- The load-bearing upper face of one fork of an 800 kg pallet truck: 3.9 kN, spread along it. 600 a year.
- Datum: the heel's rear face, to which the plate's end is welded; distances towards the tip, y from the fork's centre.
- It rests on two side plates whose upper edges are 78.7 mm above the floor. The pallet's opening is 100 mm high, of which 10 must stay free. Their outer faces are at y ±84 up to 1,027, then close in at 21° each and end at 1,137.5, 83 apart. The tip must end before 1,200.
- Two rollers, 80 x 64 mm, 90 apart about 784, reach 1.4 above the side plates' edges, and 5 more on a sill.
- Carrier eyes of radius 19 turn at 589, y ±43 to 59, passing 0.2 under those edges at the closest.
- Spring pins of 5 mm are driven from above at 589, y ±68.
- A nose plate, 15.9 mm thick and with the same round end, is welded under the tip from 1,100 on. A sensor below it hangs on M3 screws at 1,114, y ±11, which pass through both plates.

Height is scarce, so the plate is 6.35 mm S355, laser cut and welded to the heel, the side plates and the nose plate. The fork's top then stands at 85 mm.

The rollers reach above the plate's underside and need an opening. It is 172 mm long and 100 mm wide in the middle, but only 72 mm at its ends, where no roller comes up. That leaves 34 mm of plate on each side in the middle and 48 mm at the ends. A roller on a 10 mm sill comes up about flush with the fork.

The carrier eyes would pass 0.2 mm under solid plate, less than welding may distort it. Two windows of 52 x 28 mm remove the risk. Beside them, 5 mm holes let the spring pins in.

The outline follows the side plates and ends in a nose of 44.6 mm radius, 1,166 mm from the heel, which finds its way into a pallet. The sensor's screws are countersunk so that pallets slide over them.

The model, in build123d:

```python
"""Fork top.

The heel's rear face is at x = -55.88, and the tip points to -x. z = 0 is the plate's underside.
"""

import math
from build123d import *

T6 = 6.35
T8 = 7.94
T16 = 15.88
CLEAR = {3: 3.4, 4: 4.5, 5: 5.5, 6: 6.6, 8: 9, 10: 11}  # clearance holes
SUNK = {3: 6.8, 4: 9, 5: 11.3, 6: 13.5, 10: 22.5}  # countersinks for ISO 10642
SIDES = (-1, 1)  # right, left
FORK_W = 168
TIP_X = -1222
TAPER_X = -1083
TAPER_ANGLE = 21
TAPER_R = 26
FORK_INNER = FORK_W / 2 - T8
TAPER = math.radians(TAPER_ANGLE)
TIP_HALF = FORK_W / 2 - (TAPER_X - TIP_X) * math.tan(TAPER)
NOSE_R = TIP_HALF / math.tan(math.pi / 4 - TAPER / 2)
NOSE_X, NOSE_HALF = TIP_X + NOSE_R * (1 - math.sin(TAPER)), NOSE_R * math.cos(TAPER)  # where the round nose meets the taper
TIP_SENSOR_X = -1170
TIP_SENSOR_PITCH = 22
WINDOW_L, WINDOW_W, WINDOW_END = 172, 100, 72
BOSS_WINDOW_L, BOSS_WINDOW_W, BOSS_WINDOW_Y = 52, 28, 48
HEEL_X = -40
HEEL_BACK = HEEL_X - T16
PIVOT_X = -645
BOGIE_X = -840
BOSS_Y = FORK_INNER - T16 / 2


def outline(*corners):
    """A closed outline through corners (u, v), or (u, v, radius) for a rounded one."""
    with BuildSketch() as sketch:
        Polygon(*[c[:2] for c in corners], align=None)
        for u, v, radius in (c for c in corners if len(c) == 3):
            fillet(sketch.vertices().sort_by_distance((u, v, 0))[0], radius)
    return sketch.sketch


def mirrored(*half):
    """The corners of an outline that is symmetric about its first axis, from those on one side."""
    return [*half, *[(c[0], -c[1], *c[2:]) for c in reversed(half)]]


def fork_plan(inset=0):
    half = FORK_W / 2 - inset
    return [(HEEL_BACK, half), (TAPER_X + inset * math.tan(TAPER / 2), half, TAPER_R - inset), (NOSE_X + inset * math.sin(TAPER), NOSE_HALF - inset * math.cos(TAPER))]


def wheel_window():
    with BuildSketch() as window:
        with BuildLine():
            for s in SIDES:
                ThreePointArc((-WINDOW_L / 2, s * WINDOW_END / 2), (0, s * WINDOW_W / 2), (WINDOW_L / 2, s * WINDOW_END / 2))
                Line((s * WINDOW_L / 2, -WINDOW_END / 2), (s * WINDOW_L / 2, WINDOW_END / 2))
        make_face()
        fillet(window.vertices(), 4)
    return window.sketch


with BuildPart() as top:
    with BuildSketch():
        add(outline(*mirrored(*fork_plan())))
        with Locations((TIP_X + NOSE_R, 0)):
            Circle(NOSE_R)
        with Locations((BOGIE_X, 0)):
            add(wheel_window(), mode=Mode.SUBTRACT)
        with Locations(*[(PIVOT_X, s * BOSS_WINDOW_Y) for s in SIDES]):
            RectangleRounded(BOSS_WINDOW_L, BOSS_WINDOW_W, 3, mode=Mode.SUBTRACT)
        with Locations(*[(PIVOT_X, s * BOSS_Y) for s in SIDES]):
            Circle(2.5, mode=Mode.SUBTRACT)
    extrude(amount=T6)
    with Locations(*[(TIP_SENSOR_X, s * TIP_SENSOR_PITCH / 2, T6) for s in SIDES]):
        CounterSinkHole(CLEAR[3] / 2, SUNK[3] / 2, counter_sink_angle=90)

result = top.part
```
